- Job: base of a shelf-carrying robot's frame; everything stands on it. Datum: vehicle centre, x ahead, y left, mm.
- Girders: upright, 500 long, along y = ±193. Their top, 144 above the plate, is bent outward into a lip that reaches y = ±220, over the bogie lugs.
- Lift base: M8 screws at (20, ±56), (±119, ±176), (±181, ±176); 8 mm dowels at (±150, 168). Must sit flat.
- Bogie lugs: M8 at (-240, ±228) and (-170, ±228), dowels at the same x, y = ±209. Must sit flat.
- Casters sweep 123 diameter at (±320, ±210). The rear pair rides on the bogies, which rock 2.3° either way about x = -205, 70 above ground. The front pair hangs from bridges that stand on the plate, x = 250 to 390, y = ±170 to ±250.
- Wheels: 180 diameter, 50 wide, at (0, ±290); their 112 diameter drive hubs start at y = ±226. Axles are 90 above ground and swing 8 up and down.
- Rubber buffers on top at (80, ±240).
- Also screwed on from above, M5: battery at (-345 ±86, ±134), rear cover's posts at (-356, ±270), bumper rails at (±125, ±290), (±280, ±290), (±423.5, ±164).
- M4: board tray at (380 ±22, ±140), scanner at (396 ±22, ±60), converter at (380 ±47, 96 ±12), bumper switch's plug at (-160, 272), light strips at (205, ±289), (405, ±222), fuse at (-222, 72 ±27), contactor at (-222, 150 ±27), cable posts at (70, 118), (51, -118).
- M3: speaker at (385 ±21, -95 ±21); it sounds down through the plate.
- A camera looks down at the centre, view 60 wide.
- Room: inside a 936 x 636 body outline; top face 30 above ground, nothing under 20.
- Loads: 3 kN up at each lug, up to 2.5 kN at each front caster.
- Dry warehouse; 2,000 a year.

One flat plate can hold every position, so I laser-cut it from 6 mm S355, 916 x 616 mm. The girders supply the bending stiffness.

Welding them on will warp the plate. The seats for lift base and lugs are therefore faced 0.5 mm deep afterwards, and only then are their holes reamed and tapped. That leaves 5.5 mm of M8 thread, over four turns, so those threads get no countersink.

The two lug seats lie partly under the girders' lips. An upright 50 mm cutter would have its middle at y = ±224, only 4 mm outside the lips, so its arbor would hit them. These seats are therefore milled from the side, with a 32 mm end mill laid across the seat under the lip. Behind its teeth it is necked to 28 mm, which passes 1.5 mm above the plate outside the seat. It reaches in to y = ±199, so it stands more than 109 mm out of its holder, which has to stay outside the plate's edge. The seats' corners come out square. At the rear they run out into the caster wells; at the front they rise over 4 mm with the cutter's round, clear of the lugs.

The caster wells are 127 mm across, 2 mm clear of the sweep all round while the bogies are level. Their rocking shifts the rear pair 1.6 mm at the plate's top; the rounded treads sweep only 121 mm there, so over 1 mm is left. The wheel notches are stepped: 92 mm wide at the drive hub and 196 mm at the tyre, which keeps steel under the buffers. The buffers' screws are countersunk from below, so their heads stay within the plate, whose underside is 24 mm above ground. The camera's eye is 70 mm.

Cut edges get a 0.4 mm chamfer on both faces, because powder coat thins on a sharp edge.

The part in build123d (millimetres):

```python
"""Floor. x and y count from the vehicle's centre; z = 0 is the plate's underside, 24 above ground."""

import math
from build123d import *

HALF_L, HALF_W = 468, 318  # half the body outline
CORNER_R, END_R = 150, 850
WALL = 3
EDGE_BREAK = 0.4  # the chamfer on the cut edges
DECK_Z = 180
LEDGE_Z = DECK_Z - 2 * WALL
LENS_SCREWS = [(205, 289), (405, 222)]
REAR_SCREW = (356, 270)
STRIP_LEAD = (148, 41)
CLEAR = {3: 3.4, 4: 4.5, 5: 5.5, 6: 6.6, 8: 9}  # ISO 273 clearance holes
LEAD = 0.5
BIG_DOWEL_TIGHT = 7.98
SHEET, FLOOR_T, FLOOR_TOP, FLOOR_INSET, FLOOR_EYE = 4, 6, 30, 10, 70
FLOOR_Z = FLOOR_TOP - FLOOR_T
FLOOR_SEAT = FLOOR_TOP - 0.5  # the seats of the lift and of the rocker lugs are faced after welding
RAIL_AT = -12
RAIL_T = 3
RAIL_FOOT_HOLE = 13
RAIL_FOOT_XS = (125, 280)
RAIL_FOOT_ANGLE = 11.5
GIRDER_Y = 191
CASTER_X = 320
CASTER_Y = 210
CASTER_WELL = 127
SPEAKER_AT, SPEAKER_HOLES, SOUND_HOLE_R, SOUND_HOLE_D = (385, -95), 21, 14, 7
CONVERTER_AT = (380, 96)
CONVERTER_HOLES = (47, 12)
COVER_MOUTH = (-246, 210)
COVER_SOCKET_HOLES = (33, 45)
BATTERY_X = -345
BATTERY_HOLES = (86, 134)
FUSE_AT, CONTACTOR_AT, SWITCHGEAR_HOLES = (-222, 72), (-222, 150), 27
TRAY_X = 380
TRAY_HALF = 126
TRAY_FOOT = 22
CLIP_POST = 60
LOW_CLIP_POST = 30
EDGE_PLUG_AT = (-STRIP_LEAD[0], 272)
EDGE_PLUG_HOLE = -12
LASER_X = 396
LASER_HOLES = (22, 60)
ROCKER_Y = 236
ROCKER_PARTING = 4
ROCKER_ARM = 205
BUFFER_X = 80
LUG_Y = 200
LUG_HOLES_X = 35
PIVOT_X = 150
PIVOT_Y = 135
BASE_T = 10
BASE_TOP = FLOOR_SEAT + BASE_T
BLOCK_HOLES = 31
BLOCK_DOWEL_X = 14
FRAME_Z = 218
FRAME_T = 12
SLEW_MODULE = 3
RING_TEETH = 126
SLEW_TEETH = 21
SLEW_X = -SLEW_MODULE * (RING_TEETH + SLEW_TEETH) / 2
HANGER_Z = 53
SIDES = (1, -1)


def ring_of(radius, count, start=0):
    return [(radius * math.cos(a), radius * math.sin(a)) for a in (math.radians(start + 360 * k / count) for k in range(count))]


def both_sides(points):
    return [(x, s * y) for x, y in points for s in SIDES]


def corners(x, y):
    return both_sides([(x, y), (-x, y)])


def shifted(points, x=0, y=0):
    return [(u + x, v + y) for u, v in points]


def outline(points):
    """A face through corners (u, v) or (u, v, radius)."""
    with BuildSketch(mode=Mode.PRIVATE) as sketch:
        with BuildLine():
            Polyline(*[p[:2] for p in points], close=True)
        make_face()
        for u, v, radius in (p for p in points if len(p) == 3):
            fillet(sketch.vertices().sort_by_distance((u, v, 0))[0], radius)
    return sketch.face()


def oblong(u0, u1, v0, v1, radius=0):
    return outline([(u, v, radius) if radius else (u, v) for u, v in ((u0, v0), (u1, v0), (u1, v1), (u0, v1))])


def symmetric(points):
    return outline(points + [(-p[0], *p[1:]) for p in reversed(points)])


def plan(offset=0, half_l=HALF_L, half_w=HALF_W, corner=CORNER_R, end=END_R):
    """The body seen from above, grown by offset: straight sides, round corners and bowed ends."""
    turn = math.asin((half_w - corner) / (end - corner))
    cx, cy, r = half_l - end + (end - corner) * math.cos(turn), half_w - corner, corner + offset
    tx, ty = cx + r * math.cos(turn), cy + r * math.sin(turn)
    with BuildSketch(mode=Mode.PRIVATE) as sketch:
        with BuildLine():
            for s in SIDES:
                Line((-s * cx, -s * (cy + r)), (s * cx, -s * (cy + r)))
                RadiusArc((s * cx, -s * (cy + r)), (s * tx, -s * ty), -r)
                RadiusArc((s * tx, -s * ty), (s * tx, s * ty), -end - offset)
                RadiusArc((s * tx, s * ty), (s * cx, s * (cy + r)), -r)
        make_face()
    return sketch.face()


def prism(face, start, end, plane=Plane.XY, draft=0, edge=0):
    """The face drawn from start to end along the plane's normal, leaning in by draft, its far edge rounded."""
    way = plane.z_dir * math.copysign(1, end - start)
    placed = plane.offset(start) * face
    with BuildPart(mode=Mode.PRIVATE) as solid:
        extrude(placed if placed.normal_at().dot(way) > 0 else -placed, amount=abs(end - start), taper=draft)
        if edge:
            fillet(solid.faces().sort_by(Axis((0, 0, 0), way))[-1].edges(), edge)
    return solid.part


def turned(points):
    """A solid of revolution about z through corners (r, z) or (r, z, radius)."""
    with BuildPart(mode=Mode.PRIVATE) as solid:
        revolve(Plane.XZ * outline(points), Axis.Z)
    return solid.part


def rods(points, d, start, end, plane=Plane.XY, draft=0):
    """Cylinders of diameter d at start, along the plane's normal; with draft they narrow toward end."""
    way, length = plane.z_dir * math.copysign(1, end - start), abs(end - start)
    seats = [Plane(plane.from_local_coords((u, v, start)), plane.x_dir, way) for u, v in points]
    if draft:
        return [Solid.make_cone(d / 2, d / 2 - length * math.tan(math.radians(draft)), length, seat) for seat in seats]
    return [Solid.make_cylinder(d / 2, length, seat) for seat in seats]


def sinks(points, size, face, through, head=None):
    """Clearance holes for ISO 10642 screws, countersunk at face and drilled to through."""
    head, hole = head or 2.24 * size, CLEAR[size]
    cone_end = face + math.copysign((head - hole) / 2, through - face)
    tool = turned([(0, face), (head / 2, face), (hole / 2, cone_end), (hole / 2, through), (0, through)])
    return [Pos(u, v) * tool for u, v in points]


AXIS = [(0, 0)]
BLOCK_SCREWS, BLOCK_DOWELS = ([(x + s * reach, y) for x, y in corners(PIVOT_X, PIVOT_Y) for s in SIDES] for reach in (BLOCK_HOLES, BLOCK_DOWEL_X))
BASE_SCREWS = both_sides([(20, 56)]) + [(x, math.copysign(176, y)) for x, y in BLOCK_SCREWS]  # placed where a driver reaches them past the lift's upper parts
BASE_DOWELS = [(PIVOT_X, 168), (-PIVOT_X, 168)]
LUG_SCREWS, LUG_DOWELS = ([(s * LUG_HOLES_X, y) for s in SIDES] for y in (28, 9))
LUG_FLOOR_SCREWS, LUG_FLOOR_DOWELS = (both_sides(shifted(points, -ROCKER_ARM, LUG_Y)) for points in (LUG_SCREWS, LUG_DOWELS))
BUFFERS, TOP_BUFFERS = (both_sides([(x, ROCKER_Y + ROCKER_PARTING)]) for x in (BUFFER_X, 0))
REAR_POSTS = corners(*REAR_SCREW)[2:]
CONVERTER_SCREWS = shifted(corners(*CONVERTER_HOLES), *CONVERTER_AT)
COVER_SOCKET_SCREWS = shifted([(x, 0) for x in COVER_SOCKET_HOLES], *COVER_MOUTH)
TRAY_SCREWS = shifted(corners(22, TRAY_HALF + TRAY_FOOT - 8), TRAY_X)
LASER_SCREWS, BATTERY_SCREWS = shifted(corners(*LASER_HOLES), LASER_X), shifted(corners(*BATTERY_HOLES), BATTERY_X)
SWITCHGEAR_SCREWS = [(x, y + s * SWITCHGEAR_HOLES) for x, y in (FUSE_AT, CONTACTOR_AT) for s in SIDES]
SPEAKER_SCREWS = shifted(corners(SPEAKER_HOLES, SPEAKER_HOLES), *SPEAKER_AT)
SOUND_HOLES = shifted(AXIS + ring_of(SOUND_HOLE_R, 6), *SPEAKER_AT)
EDGE_PLUG_SCREWS = shifted([EDGE_PLUG_AT], EDGE_PLUG_HOLE)
RAIL_FEET = [foot for s in SIDES for foot in (*[Pos(x, s * (HALF_W + RAIL_AT - RAIL_T), FLOOR_TOP) * Rot(0, 0, s * 90) for x in RAIL_FOOT_XS],
                                              Pos(HALF_L - END_R, 0, FLOOR_TOP) * Rot(0, 0, s * RAIL_FOOT_ANGLE) * Pos(END_R + RAIL_AT - RAIL_T, 0))]
RAIL_FOOT_SCREWS = [(s * p.X, s * p.Y) for s in SIDES for p in ((foot * Pos(-RAIL_FOOT_HOLE, 0)).position for foot in RAIL_FEET)]


def clip_at(screw, along, up):
    """A P-clip's seat, at its screw: the leads run along its x, on its +y side."""
    return Plane(screw, along, up).location


CLIPS = {
    "girder top": (13, "chassis", [clip_at((x, 214, LEDGE_Z), (-1, 0, 0), (0, 0, 1)) for x in (125, 60, -5)]),
    "lift motor": (11, "chassis", [clip_at((-COVER_SOCKET_SCREWS[1][0], COVER_MOUTH[1], LEDGE_Z), (-1, 0, 0), (0, 0, 1))]),
    "hanger": (10, "upper frame", [clip_at((SLEW_X + 2.5, -72, HANGER_Z), (0, -1, 0), (0, 0, -1))]),
    "plate motor": (10, "chassis", [clip_at((-145, -171, BASE_TOP + LOW_CLIP_POST), (-1, 0, 0), (0, 0, 1))]),
    "crossing": (10, "chassis", [clip_at((-110, y, BASE_TOP), (0, -1, 0), (0, 0, 1)) for y in (45, -45)]),
    "sensor leads": (8, "chassis", [clip_at((70, 118, FLOOR_SEAT + CLIP_POST), (0, 1, 0), (0, 0, 1))]),
    "camera leads": (8, "chassis", [clip_at((51, -118, FLOOR_SEAT + CLIP_POST), (0, -1, 0), (0, 0, 1))]),
    "home, moving": (3, "upper frame", [clip_at((-30, -151, FRAME_Z - FRAME_T), (1, 0, 0), (0, 0, -1))]),
    "home, fixed": (3, "chassis", [clip_at((-30, -GIRDER_Y, 151), (-1, 0, 0), (0, 1, 0))]),
    "rear edge": (3, "chassis", [clip_at((-115, GIRDER_Y + SHEET, 80), (0, 0, -1), (0, 1, 0))]),
}


def clip_screws(*uses):
    return [seat.position for use in uses for seat in CLIPS[use][2]]


def clip_holes(*uses):
    return [(p.X, p.Y) for p in clip_screws(*uses)]


CLIP_POSTS = clip_holes("sensor leads", "camera leads")


def bores(points, d, start, end, plane=Plane.XY, leads=(LEAD, LEAD)):
    """Through bores with a lead-in at their start and, unless its size is 0, at their end."""
    r, way, (first, last) = d / 2, math.copysign(1, end - start), leads
    far = [(r, end - way * last), (r + last, end)] if last else [(r, end)]
    tool = turned([(0, start), (r + first, start), (r, start + way * first), *far, (0, end)])
    return [plane.location * Pos(u, v) * tool for u, v in points]


FLOOR_THREADS = {5: BATTERY_SCREWS + REAR_POSTS + RAIL_FOOT_SCREWS, 4: TRAY_SCREWS + LASER_SCREWS + CONVERTER_SCREWS + EDGE_PLUG_SCREWS + both_sides(LENS_SCREWS), 3: SPEAKER_SCREWS}
SEAT_THREADS = {8: BASE_SCREWS + LUG_FLOOR_SCREWS, 4: SWITCHGEAR_SCREWS + CLIP_POSTS}  # these and the dowel holes are made after welding, when the seats have been faced
# The lift base's seat: the upright cutter's diameter, and where its middle goes (x from, x to, y from, y to).
SEATS = [(80, -212, 200, -147, 147), (80, 200, 250, -100, 100), (80, 250, 300, -56, 56)]
# The lugs' seats are milled from the side, under the girders' lips: the cutter's diameter, where its axis goes in x, and the seat's edges in y.
LUG_CUTTER, LUG_SEAT_XS, LUG_SEAT_YS = 32, (-ROCKER_ARM - 69, -ROCKER_ARM + 69), (LUG_Y - 1, LUG_Y + 50)


def floor_plan():
    """The outline with the wheels' notches, the camera's eye, the castors' wells and the speaker's holes."""
    with BuildSketch(mode=Mode.PRIVATE) as sketch:
        add(plan(-FLOOR_INSET))
        for s in SIDES:
            add(symmetric([(46, s * 220, 24), (46, s * 256, 10), (98, s * 256, 8), (98, s * 330)]), mode=Mode.SUBTRACT)
        for points, d in ((AXIS, FLOOR_EYE), (corners(CASTER_X, CASTER_Y), CASTER_WELL), (SOUND_HOLES, SOUND_HOLE_D)):
            with Locations(*points):
                Circle(d / 2, mode=Mode.SUBTRACT)
    return sketch.face()


with BuildPart() as part:
    extrude(floor_plan(), FLOOR_T, dir=(0, 0, 1))
    chamfer(part.edges().filter_by(Axis.Z, reverse=True), EDGE_BREAK)
    open_holes = [*FLOOR_THREADS.items(), (4, SEAT_THREADS[4]), (BIG_DOWEL_TIGHT, BASE_DOWELS + LUG_FLOOR_DOWELS)]
    add([hole for d, points in open_holes for hole in bores(points, d, 0, FLOOR_T, leads=(EDGE_BREAK, 0))], mode=Mode.SUBTRACT)
    add(rods(SEAT_THREADS[8], 8, 0, FLOOR_T), mode=Mode.SUBTRACT)  # their screws fill these, and use all of the thread
    add(sinks(BUFFERS, 6, 0, FLOOR_T), mode=Mode.SUBTRACT)
    for cutter, x0, x1, *ys in SEATS:
        r = cutter / 2
        add(prism(oblong(x0 - r, x1 + r, min(ys) - r, max(ys) + r, r), FLOOR_SEAT - FLOOR_Z, FLOOR_T), mode=Mode.SUBTRACT)
    (x0, x1), (y0, y1), r, seat = LUG_SEAT_XS, LUG_SEAT_YS, LUG_CUTTER / 2, FLOOR_SEAT - FLOOR_Z
    swept = oblong(x0 - r, x1 + r, seat, seat + LUG_CUTTER + 1, r)  # the lying cutter's way, seen along its axis
    add([prism(swept, s * y0, s * y1, Plane.XZ) for s in SIDES], mode=Mode.SUBTRACT)

result = part.part
```
